This plate carries the motor that rolls a robot's forearm through a belt. Positions are in mm from the forearm's axis, seen from the forearm; angles run anticlockwise from the right.

It stands on four posts with M5 threads, 51 mm out at 15°, 75°, 165° and 225°. The motor has a 60 mm square flange, a 50 mm spigot and four holes for M4 on a 70 circle. It weighs 1.65 kg and sits 71.69 mm out at −64°. It must shift 3 mm each way along that line, to fit and tension the belt. Belt pull peaks at 235 N.

A 45 mm pulley turns on the axis in front of the plate, and wires pass through its middle. The belt has to be reached and felt from behind.

Also fixed here: a wire bracket, M5 at (36.0, 36.5) and (31.1, 25.6); a plug bracket, M4 at (−27, 22.5) and (−37, 22.5); a tensioning block, M4 at (−36.7, 4.6) and (−50.2, −2.0).

The housing leaves 66 mm to each side. Dry inside; 800 yearly.

Everything here is flat and needs holes, so the plate is laser cut from S235, tapped and zinc plated. At 5 mm thick, an M4 thread has seven turns, and no nuts are needed.

The plate moves with the motor. The four post holes are therefore slots 5.5 wide, with 6 mm between their end centres, all laid along the −64° line. That gives the 3 mm each way. The motor's spigot enters a 50.3 mm hole, and its four screws go into tapped holes on the 70 circle.

Round the axis I cut a window of 28 mm radius. It passes the wires and lets fingers lead the belt over the 45 mm pulley. A lobe of 13 mm radius extends it toward one belt span, so that the span can be plucked to judge its tension.

The outline follows the fixings, with 5 mm corners, and stays within 62 mm of the axis sideways.

The model, in FreeCAD:

```python
"""J4 motor plate."""

import math
import FreeCAD as App
import Part
from FreeCAD import Vector


def polar(radius, *angles):
    return [Vector(radius * math.cos(math.radians(a)), radius * math.sin(math.radians(a)), 0) for a in angles]


def circle_of(count, diameter, start=0.0):
    return polar(diameter / 2, *(start + 360 * k / count for k in range(count)))


def both_sides(*points):
    return [(x, side * y) for x, y in points for side in (1, -1)]


def frame(x=0.0, y=0.0, axis=Vector(0, 0, 1), angle=0.0):
    return App.Placement(Vector(x, y, 0), App.Rotation(axis, angle))


CLEARANCE = {3: 3.4, 4: 4.5, 5: 5.5, 6: 6.6, 8: 9, 10: 11, 14: 15.5}
SERVO_400_SPIGOT = 50
SERVO_400_PCD = 70
J4_CENTRES = 71.69
BRACKET_HEEL = 13
BRACKET_REACH = 42
BRACKET_HOLES = [(-6, 0), (6, 0)]
J4_BUNDLE = 10


def bracket_foot(face, bundle, turn):
    """Where a bracket stands on a face whose origin lies on the joint's axis."""
    return face * frame(angle=turn) * frame(BRACKET_REACH, BRACKET_HEEL + bundle / 2)


J4_PCD = 102
J4_POST_HOLES = polar(J4_PCD / 2, 15, 75, 165, 225)
J4_PLATE_T = 5
J4_MOTOR_ANGLE = -64


def spots(plane, points):
    """The centre of each hole."""
    return [plane.multVec(Vector(x, y, 0)) for x, y in points]


def drill(points, d):
    """Tools for holes through the plate."""
    return [Part.makeCylinder(d / 2, J4_PLATE_T, Vector(p.x, p.y, 0)) for p in points]


def egg(a, r1, b, r2):
    """The outline round two circles."""
    span = (b - a).Length
    along = (b - a) * (1 / span)
    angle = math.degrees(math.acos((r1 - r2) / span))
    left = App.Rotation(Vector(0, 0, 1), angle).multVec(along)
    right = App.Rotation(Vector(0, 0, 1), -angle).multVec(along)
    return Part.Face(Part.Wire([
        Part.LineSegment(a + right * r1, b + right * r2).toShape(),
        Part.Arc(b + right * r2, b + along * r2, b + left * r2).toShape(),
        Part.LineSegment(b + left * r2, a + left * r1).toShape(),
        Part.Arc(a + left * r1, a - along * r1, a + right * r1).toShape(),
    ]))


BELT_TRAVEL = 6
JACK = (8, 24, 8)  # it stands on the J4 motor plate, and its bolt pushes off the head of a post's screw
JACK_HOLES = both_sides((0, 7.5))
J4_MOTOR_AT = polar(J4_CENTRES, J4_MOTOR_ANGLE)[0]
J4_PLATE_OUTLINE = [(1, -94), (62, -94), (62, -30), (58, 34), (18, 58), (6, 58), (-58, 22), (-58, -12), (-44, -44)]
J4_WINDOW_R, J4_SPAN_WINDOW = 28, (polar(23, J4_MOTOR_ANGLE - 32)[0], 13)  # the belt is led on through the window, and its span is plucked there
J4_MOTOR_THREADS = [J4_MOTOR_AT + p for p in circle_of(4, SERVO_400_PCD, 45)]
J4_BRACKET_THREADS = spots(bracket_foot(frame(axis=Vector(1, 0, 0), angle=180), J4_BUNDLE, -66), BRACKET_HOLES)
JACK_GAP = 5
JACK_THREADS = spots(frame(J4_POST_HOLES[2].x, J4_POST_HOLES[2].y, angle=J4_MOTOR_ANGLE)
                     * frame(8.5 / 2 + JACK_GAP + JACK[0] / 2), JACK_HOLES)
HARNESS_BRACKET_THREADS = spots(frame(-29, 20, Vector(0, 1, 0), 180), [(-2, 2.5), (8, 2.5)])

up = Vector(0, 0, J4_PLATE_T)
corners = [Vector(x, y, 0) for x, y in J4_PLATE_OUTLINE]
plate = Part.Face(Part.makePolygon(corners + corners[:1])).extrude(up)
plate = plate.makeFillet(5, [e for e in plate.Edges if e.BoundBox.ZLength > J4_PLATE_T / 2])

tools = [egg(Vector(0, 0, 0), J4_WINDOW_R, *J4_SPAN_WINDOW).extrude(up)]
tools += drill([J4_MOTOR_AT], SERVO_400_SPIGOT + 0.3)
travel = polar(BELT_TRAVEL / 2, J4_MOTOR_ANGLE)[0]
for p in J4_POST_HOLES:
    tools.append(egg(p - travel, CLEARANCE[5] / 2, p + travel, CLEARANCE[5] / 2).extrude(up))
tools += drill(J4_MOTOR_THREADS, 4)
tools += drill(J4_BRACKET_THREADS, 5)
tools += drill(HARNESS_BRACKET_THREADS, 4)
tools += drill(JACK_THREADS, 4)

result = plate.cut(tools)
Part.show(result)
```
